We need the first gear of a toy's reduction, the one on the motor. The builder presses it onto a plain round steel shaft, 2 mm across, which ends 9.4 mm from the motor's face. The motor's boss takes up the first 1.7 mm.

It drives a 34-tooth acetal gear of module 0.5 and 20 degrees, whose profile is shifted inward by 0.35 module. The two axes are 10.46 mm apart, and the gear's teeth lie between 6.8 and 9.2 mm from the motor's face. The reduction must be 4.25 to 1.

The motor runs free at 9,100 rpm and stalls at 2.5 mN m. The gear must not slip on the shaft in a stall, and children are given no adhesive. The train is greased and enclosed. 20,000 a year.

A ratio of 4.25 against 34 teeth means 8 teeth. So few would be deeply undercut, so the profile is shifted out by 0.35 module, which matches the mating gear's shift and thickens the roots. The load is small: 2.5 mN m at a 2 mm pitch radius is 1.25 N.

Grip is the harder question. The bore is a hexagon, 1.91 mm across flats, on a 2 mm shaft. Six flats crush slightly on the steel, where a round bore of the same size would have to stretch all round. The wall under a tooth gap is only 0.45 mm at the hexagon's corners, so a tighter fit would risk splitting it.

At 3.4 mm long and set 0.1 mm short of the shaft's end, it covers the mating teeth from 5.9 to 9.3 mm. Moulded acetal gives the small teeth at low cost and runs quietly in grease.

The model, in build123d:

```python
"""Pinion. Its outer end, 9.3 mm from the motor's face, is z = 0, and +z points to the motor."""

import math
from build123d import *

def polar(radius, angle, about=(0, 0)):
    return about[0] + radius * math.cos(math.radians(angle)), about[1] + radius * math.sin(math.radians(angle))


MODULE, PRESSURE_ANGLE, SHIFT, DEDENDUM, BACKLASH, TIP_RELIEF = 0.5, 20, 0.35, 1.25, 0.08, 0.04
MOTOR_TEETH = 8
SMALL_TEETH = 12
LARGE_TEETH = 36
PINION_L, PINION_GRIP = 3.4, 1.91  # its bore has six flats, which crush on the motor's round shaft


def tip_radius(teeth, module=MODULE):
    return module * (teeth / 2 + 1 + (SHIFT if teeth <= SMALL_TEETH else -SHIFT)) - TIP_RELIEF * (teeth < LARGE_TEETH)


def gear_face(teeth, module=MODULE):
    """An involute gear with a tooth on +x. Pinions are shifted out, and wheels in by as much."""
    shift = SHIFT if teeth <= SMALL_TEETH else -SHIFT
    alpha, pitch = math.radians(PRESSURE_ANGLE), module * teeth / 2
    base, tip, root = pitch * math.cos(alpha), tip_radius(teeth, module), pitch + module * (shift - DEDENDUM)
    thick = module * (math.pi / 2 + 2 * shift * math.tan(alpha)) - BACKLASH / 2

    def flank(r):
        phi = math.acos(min(base / r, 1))
        return math.degrees(thick / 2 / pitch + math.tan(alpha) - alpha - math.tan(phi) + phi)

    low = max(base, root + 0.1)
    radii = low, 0.6 * low + 0.4 * tip, tip
    edges = []
    for k in range(teeth):
        a, b = k * 360 / teeth, (k + 1) * 360 / teeth
        edges += [Edge.make_three_point_arc(*[polar(r, a + hand * flank(r)) for r in radii]) for hand in (-1, 1)]
        edges.append(Edge.make_line(polar(tip, a - flank(tip)), polar(tip, a + flank(tip))))
        edges.append(Edge.make_three_point_arc(polar(low, a + flank(low)), polar(root, (a + b) / 2), polar(low, b - flank(low))))
    return Face(Wire(edges))


with BuildPart() as pinion:
    extrude(gear_face(MOTOR_TEETH), PINION_L, dir=(0, 0, 1))
    with BuildSketch():
        RegularPolygon(PINION_GRIP / 2, 6, major_radius=False)
    extrude(amount=PINION_L, mode=Mode.SUBTRACT)

result = pinion.part
```
